The hatch of our survey aircraft is soft foam, held down by two hand-tightened M4 wing screws. Design the piece that stands between each screw and the foam, so that tightening doesn't crush the hatch and the screw stays in it when it is opened. 600 a year.

Datum is the flat top of the threaded anchor in the body, 11.7 mm across; the hatch's underside lies at the same height. The screw's flange is 20 mm across and must seat 14 mm above the datum. The screw is 20 mm long under the flange, so 6 mm of it is in the thread. A retaining washer, 7 mm across and 0.8 mm thick, sits on the screw 0.5 mm above the datum when all is tight. The foam can have a well up to 32 mm wide from above. Rain gets in here.

The screw's force has to pass from flange to anchor without going through foam, so the bush is a rigid column exactly 14 mm long. Its lower end lands on the anchor.

A 24 mm flange, 1.5 mm thick, presses the hatch down over about 350 mm² of foam and carries the screw's whole 20 mm flange.

The 5.5 mm hole lets the screw pass but stops the 7 mm washer. Below it the bore opens to 8.2 mm for 9 mm of height. The washer can rise 7.7 mm there, more than the 6 mm needed to leave the thread, so the screw comes free of the anchor and stays in the hatch.

The outside widens from 10.5 mm at the foot by 1.5° a side, to match the drafted hole in the moulded foam, where it is bonded. I sinter it from PA12, which doesn't rust and needs no tool for 600 a year.

CAD program (FreeCAD, mm):

```python
"""Lid bush. The wing screw clamps it on the anchor, so the foam is held and not crushed.

z = 0 is the screw's seat on top of the flange, z up; the datum, the anchor's top, is at z = -14.
LID_FLOOR and LID_SCREW_SEAT are the heights of datum and seat in the aircraft; only their difference counts here.
"""

import math
import FreeCAD as App
import Part
from FreeCAD import Vector

DRAFT = 1.5
LID_FLOOR = 22
LID_SCREW_SEAT = 36
LID_BUSH_D, LID_BUSH_FLANGE_D, LID_BUSH_FLANGE, LID_BUSH_HOLE = 10.5, 24, 1.5, 5.5
RETAINER_D = 7
RETAINER_ROOM = 9


def tan(degrees):
    return math.tan(math.radians(degrees))


def spot(x, station, z=0):
    return Vector(x, -station, z)


def peg(x, station, d, z0, z1, draft=DRAFT):
    """A round core, d across at z0, that widens toward z1."""
    return Part.makeCone(d / 2, d / 2 + abs(z1 - z0) * tan(draft), abs(z1 - z0), spot(x, station, z0), Vector(0, 0, z1 - z0))


lid_bush = peg(0, 0, LID_BUSH_D, LID_FLOOR - LID_SCREW_SEAT, 0)
flange = Part.makeCylinder(LID_BUSH_FLANGE_D / 2, LID_BUSH_FLANGE, Vector(0, 0, -LID_BUSH_FLANGE))
lid_bush = lid_bush.fuse(flange).removeSplitter()
hole = Part.makeCylinder(LID_BUSH_HOLE / 2, LID_SCREW_SEAT - LID_FLOOR + 2, Vector(0, 0, LID_FLOOR - LID_SCREW_SEAT - 1))
lid_bush = lid_bush.cut(hole)
room = Part.makeCylinder(RETAINER_D / 2 + 0.6, RETAINER_ROOM, Vector(0, 0, LID_FLOOR - LID_SCREW_SEAT))  # the retainer rises here as the screw is undone
lid_bush = lid_bush.cut(room).removeSplitter()

result = lid_bush
Part.show(result)
```
